Four legs, 12,000 a year, hold up the steel ring that catches the pieces if a centrifuge rotor bursts; they stand at 35°, 145°, 215° and 325° round the rotor's axis. With heights from the base plate's top and radii from that axis, the 14 kg ring lies between radius 266 and 271 mm with its lower edge at 67 mm, the foam under the cold bowl (about 7 kg together) rests at the same height out to radius 258 mm, and the base has M8 threads at radius 246 mm, 12 mm to either side of each leg's middle. A bucket with its bottle, 2.5 kg, may hit the ring from any side at 70 m/s; the bolts are driven after ring and legs are joined, and condensation may drip on them.

Standing weight is only (14 + 7) × 9.81 / 4 = 52 N on each leg, so the burst decides the shape.

The leg is a channel that opens toward the rotor's axis, laser cut from 6 mm S235 and bent twice. This steel welds readily to the ring, and both are powder coated together afterwards. The inside bend radius of 8 mm is more than the thickness, which is gentle on the plate.

The upper flange starts at radius 232 mm and is flat to 276 mm. The ring therefore lands on flat metal, and the foam gets 26 mm of support inside it.

The web is 50 mm wide. In bending it is 50 / 6 = 8 times as strong along its width as radially, and at these four angles at least two legs meet any blow partly along their width. Whether they hold the ring in a burst is to be tested.

Between the flanges are 55 mm, enough to bring in an M8 bolt and its key from the open side. The 9 mm holes allow for welding distortion.

The part in build123d (millimetres):

```python
"""Guard leg, drawn along x. The origin lies on the rotor's axis, level with the bottom of the machine's feet, 28 mm below the base plate's top."""

from build123d import *

FOOT_H = 16
BASE_T = 12
FLOOR = FOOT_H + BASE_T
GUARD_FOOT = 95
LEG_T = 6
LEG_BEND = 8
LEG_OUT = 290
LEG_IN = 232
LEG_W = 50
LEG_BOLTS = [(246, -12), (246, 12)]
CUT = Mode.SUBTRACT
KEEP = Mode.INTERSECT
X = Vector(1, 0, 0)
Z = Vector(0, 0, 1)


def level(z):
    return Plane.XY.offset(z)


def side(x):
    return Plane.YZ.offset(x)


def outline(points):
    """A polygon; a third number rounds that corner."""
    with BuildSketch() as sketch:
        Polygon(*[p[:2] for p in points], align=None)
        for x, y, radius in (p for p in points if len(p) > 2):
            fillet(sketch.vertices().sort_by_distance((x, y, 0))[0], radius)
    face = sketch.face()
    return face if face.normal_at().Z > 0 else -face


def rectangle(x0, x1, y0, y1, *radius):
    return [(x0, y0, *radius), (x1, y0, *radius), (x1, y1, *radius), (x0, y1, *radius)]


def prism(plane, points, height, taper=0):
    with BuildPart() as part:
        with BuildSketch(plane):
            add(outline(points))
        extrude(amount=height, taper=taper)
    return part.part


def rounds(plane, places, d, height, taper=0):
    """Round pins, bosses or holes that stand on a plane."""
    with BuildPart() as part:
        with BuildSketch(plane):
            with Locations(*places):
                Circle(d / 2)
        extrude(amount=height, taper=taper)
    return part.part


def bend(start, end, a, b, t, r=None):
    """A square bend in sheet t, whose outer corner runs from start to end and whose legs go along a and b."""
    r, start = r or t, Vector(start)
    with BuildPart() as part:
        with BuildSketch(Plane(start + (a + b) * (r + t), x_dir=-a, z_dir=a.cross(b))):
            Circle(r + t)
            Circle(r, mode=CUT)
            Rectangle(r + t, r + t, align=Align.MIN, mode=KEEP)
        extrude(amount=(Vector(end) - start).length, dir=(Vector(end) - start).normalized())
    return part.part


def channel(web, end, top, t, r):
    """A strip that stands on the base, with its web at x and both flanges bent back to end."""
    s, w = t + r, LEG_W / 2
    with BuildPart() as strip:
        add(prism(side(web), rectangle(-w, w, FLOOR + s, top - s), -t))
        for z, way in ((FLOOR, 1), (top, -1)):
            add(bend((web, -w, z), (web, w, z), -X, Z * way, t, r))
            add(prism(level(z), rectangle(end, web - s, -w, w), way * t))
    return strip.part


with BuildPart() as leg:
    add(channel(LEG_OUT, LEG_IN, GUARD_FOOT, LEG_T, LEG_BEND))
    add(rounds(level(FLOOR), LEG_BOLTS, 9, LEG_T), mode=CUT)

result = leg.part
```
